- Stops a round piston from turning in its bore, so that one of its magnets keeps facing a position switch.
- Distances are from the piston's axis. The key sits in a radial 4 mm hole in an aluminium carrier of 42.2 mm radius. The hole opens into a magnet's pocket at 39.3 mm, and the magnet's end face is at 38.7 mm.
- The bore's radius is 42.5 mm. Its keyway is a half-round groove of 2.5 mm radius, centred at 42.1 mm, so its bottom is at 44.6 mm.
- It slides 24 mm each way at about 60 mm/s, with light turning loads only. The anodised bore must not be scratched.
- It must stay put without a screw, at 0 to 60 °C.
- Quantity: 400 a year.

Acetal slides on an anodised bore without scratching it, and the loads are light. At this quantity the key is turned from rod and parted off, with no mould to pay for.

It is 4.06 mm in diameter for a 4 mm hole, and the press fit holds it only if both are made closely. The carrier's general tolerance, ISO 2768-m, allows the hole ±0.1 mm, and in a 4.1 mm hole the key is loose. So the hole must be reamed to 4 H7 (4.000 to 4.012 mm, after anodising) and the key turned to 4.06 ±0.02 mm. The key is then 0.028 to 0.08 mm larger than its hole, and cooling from 20 to 0 °C takes less than 0.01 mm off that. Heat is harder on the fit: at 60 °C the squeezed acetal slowly gives way, and cooling from there to 0 °C takes about 0.02 mm, so a key near the 0.028 mm limit may come loose. It could not leave the hole, since the bottom of the keyway stops it after 0.4 mm, but it would no longer stay put. So keys at that limit must first be kept at 60 °C for a week, cooled to 0 °C and pulled; if one moves, the lower limit of the key's diameter must be raised. A 0.3 mm chamfer starts it in the hole. It goes in until it stands on the magnet, which fixes its depth without measuring.

The length of 5.5 mm puts its tip at 38.7 + 5.5 = 44.2 mm, which leaves 0.4 mm to the bottom of the keyway. The nose is a half ball of 2.03 mm radius. It follows the round groove with a little over 0.4 mm at the sides, so the piston can turn by little more than half a degree either way, and the key never takes the piston's side load.

The part in build123d (millimetres):

```python
"""Guide key. Origin in the middle of the flat end, 38.7 mm from the piston's axis; +Z points outward, to the nose."""

from build123d import *

BORE = 85  # H8
EDGE = 0.3  # small lead-in chamfers
KEY_D = 4
BAR_L = 29.5
BAR_FROM = 9.2
BAR_TO = BAR_FROM + BAR_L
PISTON_D = BORE - 0.6  # of carrier and piston
KEY_L, KEY_PRESS = PISTON_D / 2 + KEY_D / 2 - BAR_TO, 0.06  # it is pressed in until it stands on the magnet's end, at BAR_TO

r = (KEY_D + KEY_PRESS) / 2
with BuildPart() as key:
    with BuildSketch(Plane.XZ):
        with BuildLine():
            Polyline((0, KEY_L), (0, 0), (r - EDGE, 0), (r, EDGE), (r, KEY_L - r))
            CenterArc((0, KEY_L - r), r, 0, 90)
        make_face()
    revolve(axis=Axis.Z)

result = key.part
```
